A robot's gripper holds heavy castings on studs that stand out from two crossbars. The bars' walls are too thin for the studs' threads, so each stud needs a firm seat.

- Bar: square steel tube, 50 mm, wall 5 mm, outside corners rounded to 7 mm, 500 mm long. The stud's axis is 222 mm from the bar's middle, centred on one face, where the tube has a 17.5 mm hole.
- Stud: M12, threaded from 3 to 18 mm below its shoulder. On half of the seats its collar, 56 mm wide, rests on the seat. On the other half the stud is sprung: its shoulder is 22 mm wide, disc springs 45 mm wide lie round it on the seat, and its loose 56 mm collar meets the seat after 3 mm of travel.
- Load on one stud: 7 kN along its axis toward the bar, and 1.6 kN across it, 35 mm above the seat.
- The seat stays on the bar for life; the studs are changed when worn.
- It must not stand out past the bar's end.
- 1,600 a year.

A 5 mm wall would hold fewer than three turns of M12. A 15 mm block gives the stud 12 mm of thread, one full diameter, and the tip runs on into the hole in the tube.

The block is 56 mm along the bar, as wide as the stud's collar, and so ends flush with the tube. Across the bar it is 50 mm, the tube's own width. Its edges stand over the tube's rounded corners, and the grooves there take the welds. The side load turns on the stud with 1.6 x 35 = 56 Nm, which the wide seat passes to both tube walls.

S235 welds to the tube without preheating. The outline is plain, with 3 mm corners, so it is cut by plasma from 15 mm plate and tapped through in the middle. It is painted with the bar after welding.

CAD program (build123d, mm):

```python
"""Stud pad. The origin is on the stud's axis, at the tube's face; x runs along the bar, and z out toward the stud's collar."""

import math
from collections import namedtuple
from build123d import *

Holes = namedtuple("Holes", "way level points d depth kind sink frame", defaults=("clear", None, Location()))


def polar(radius, angle, at=(0, 0)):
    return at[0] + radius * math.cos(math.radians(angle)), at[1] + radius * math.sin(math.radians(angle))


def moved(points, at=(0, 0), angle=0):
    return tuple(polar(math.hypot(u, v), math.degrees(math.atan2(v, u)) + angle, at) for u, v in points)


PITCH = {3: 0.5, 4: 0.7, 5: 0.8, 6: 1, 8: 1.25, 10: 1.5, 12: 1.75, 14: 1.5, 16: 2, 20: 2.5, 24: 3, 27: 2}  # coarse, but for M14 and M27
DRILL_POINT = 118
STUD_PAD = (56, 50, 15)
CUT = Mode.SUBTRACT
ACROSS = {"x": Plane.YZ, "y": Plane.XZ, "z": Plane.XY}


def spot(way, level, at=(0, 0)):
    u, v = at
    return Vector({"x": (level, u, v), "y": (u, level, v), "z": (u, v, level)}[way[-1]])


def toward(way):
    return spot(way, -1 if way[0] == "-" else 1)


def stand(way, level, at=(0, 0), angle=0):
    """The place of a piece whose z points that way, and whose x lies at that angle across it."""
    return Plane(spot(way, level, at), spot(way, 0, polar(1, angle)), toward(way)).location


def across(axis, level):
    return ACROSS[axis].offset(-level if axis == "y" else level)


def shape(points, corner=0):
    with BuildSketch(mode=Mode.PRIVATE) as sketch:
        area = sum(a[0] * b[1] - a[1] * b[0] for a, b in zip(points, (*points[1:], points[0])))
        Polygon(*(points if area > 0 else points[::-1]), align=None)
        if corner:
            fillet(sketch.vertices(), corner)
    return sketch.sketch


def oblong(size, at=(0, 0), corner=0, angle=0):
    w, h = size[0] / 2, size[1] / 2
    return shape(moved(((-w, -h), (w, -h), (w, h), (-w, h)), at, angle), corner)


def prism(axis, sketch, start, end, mode=Mode.ADD, taper=0, frame=Location()):
    """Extrudes a sketch along an axis, from one level to another."""
    direction = (frame * Pos(spot(axis, end - start))).position - frame.position
    return extrude(frame * (across(axis, start) * sketch), abs(end - start), dir=direction.normalized(), taper=taper, mode=mode)


def turned(profile, axis="z", at=(0, 0), mode=Mode.ADD):
    """Revolves a profile of (radius, level) about an axis."""
    place = stand("+" + axis, 0, at)
    return revolve(place * (Plane.XZ * shape(profile)), Axis(place.position, toward("+" + axis)), mode=mode)


def pilot_drill(holes):
    """The diameter and full depth of the drill that opens a hole."""
    if holes.kind.startswith("tap"):
        return round(holes.d - PITCH[holes.d] + 0.01, 1), holes.depth + 3 * PITCH[holes.d] * (holes.kind == "tap")
    if holes.kind.startswith("ream"):
        return round(holes.d) - (0.5 if holes.d > 13 else 0.3), holes.depth
    return holes.d, holes.depth


def drill(*sets):
    """Drilled, counterbored, reamed and tapped holes; blind ones end in the drill's point."""
    for holes in sets:
        r, (core, deep) = holes.d / 2, pilot_drill(holes)
        mouth = [(holes.sink[0] / 2, 0), (holes.sink[0] / 2, -holes.sink[1]), (r, -holes.sink[1])] if holes.sink else [(r, 0)]
        point = core / 2 / math.tan(math.radians(DRILL_POINT / 2))
        floor = [(core / 2, -holes.depth), (core / 2, -deep), (0, -deep - point)] if deep > holes.depth else [(core / 2, -deep), (0, -deep - point)] if holes.kind == "ream" else [(0, -deep)]
        tool = turned(((0, 0), *mouth, (r, -holes.depth), *floor), mode=Mode.PRIVATE)
        add([holes.frame * stand(holes.way, holes.level, at) * tool for at in holes.points], mode=CUT)


def flat_piece(sketch, thickness, *cutouts, holes=()):
    with BuildPart() as piece:
        prism("z", sketch, 0, thickness)
        for cutout in cutouts:
            prism("z", cutout, 0, thickness, CUT)
        drill(*holes)
    return piece.part


PAD_HOLE = Holes("+z", STUD_PAD[2], ((0, 0),), 12, STUD_PAD[2], "tap through")

result = flat_piece(oblong(STUD_PAD, corner=3), STUD_PAD[2], holes=[PAD_HOLE])
```
